An effusion cell's electrical feedthrough sits behind the mounting flange, and this sleeve joins the two while keeping the vacuum in. Measured from the flange's vacuum face, it passes through a 16 mm hole in 17.5 mm of steel, opens 13 mm ahead, and meets the feedthrough 48 mm behind at a neck of 19.05 mm outside and 17 mm bore. Two 1.6 mm pins, 8.4 mm apart and at up to 40 V, run through it and need 1 mm of clearance; an insulating disc, 14.1 mm across and 3 mm thick, rests in the mouth with its rear face 11 mm ahead of the flange face, and on one sleeve of each pair a guard's feet bear on the sides, 15.95 mm apart. It sees 1e-10 mbar inside, air behind the flange, a 250 °C bake and the push of a plug, and 120 are needed a year.

Two different diameters have to be joined leak-tight, so I turn the sleeve in one piece from 316L tube and weld it to both neighbours.

The front 30.5 mm is 15.95 mm across and slides into the flange's 16 mm hole. Behind it the sleeve steps up to 19.05 mm. That shoulder stops against the back of the flange, which sets the mouth at 13 mm. It also takes the push of the plug and of the air, 0.1 × π/4 × 16² = 20 N, so the thin weld at the front doesn't have to.

The bore is 13.2 mm. The pins reach 5 mm from the axis, which leaves 1.6 mm to the wall. At the mouth a seat 14.4 mm wide and 2 mm deep holds the disc on a 0.6 mm ledge.

The last 5 mm at the air end is opened to 17 mm, so its wall is 1.0 mm and matches the feedthrough's neck. Unequal walls would melt unevenly in a butt weld.

CAD program (FreeCAD, mm):

```python
"""Feedthrough port. Its mouth is at z = 0, 13 mm ahead of the flange's vacuum face, and z points into the vacuum.

PORT_AT (the mouth) and SOCKET_END_AT (the feedthrough's air end) are measured from the flange's vacuum face instead.
"""

import FreeCAD as App
import Part
from FreeCAD import Vector

FLANGE_T = 17.5
PLAY, BREAK = 0.05, 0.3
PORT_D, PORT_AT = 16, 13
PORT_BACK_D, PORT_BORE, WELD_BORE, WELD_L = 19.05, 13.2, 17, 5  # the air end matches the feedthrough's weld neck
PORT_NECK = PORT_AT + FLANGE_T
SEAT_D = 14.4
GUIDE_SUNK = 2
SOCKET_END_AT = -81
SOCKET_L = 33
PORT_L = PORT_AT - SOCKET_END_AT - SOCKET_L

port = Part.makeCylinder((PORT_D - PLAY) / 2, PORT_NECK, Vector(0, 0, -PORT_NECK))
port = port.makeChamfer(BREAK, [e for e in port.Edges if e.CenterOfMass.z > -BREAK])
back = Part.makeCylinder(PORT_BACK_D / 2, PORT_L - PORT_NECK, Vector(0, 0, -PORT_L))
port = port.fuse(back).removeSplitter()

bore = Part.makeCylinder(PORT_BORE / 2, PORT_L, Vector(0, 0, -PORT_L))
seat = Part.makeCylinder(SEAT_D / 2, GUIDE_SUNK, Vector(0, 0, -GUIDE_SUNK))
weld = Part.makeCylinder(WELD_BORE / 2, WELD_L, Vector(0, 0, -PORT_L))
port = port.cut(bore).cut(seat).cut(weld)

result = port
Part.show(result)
```
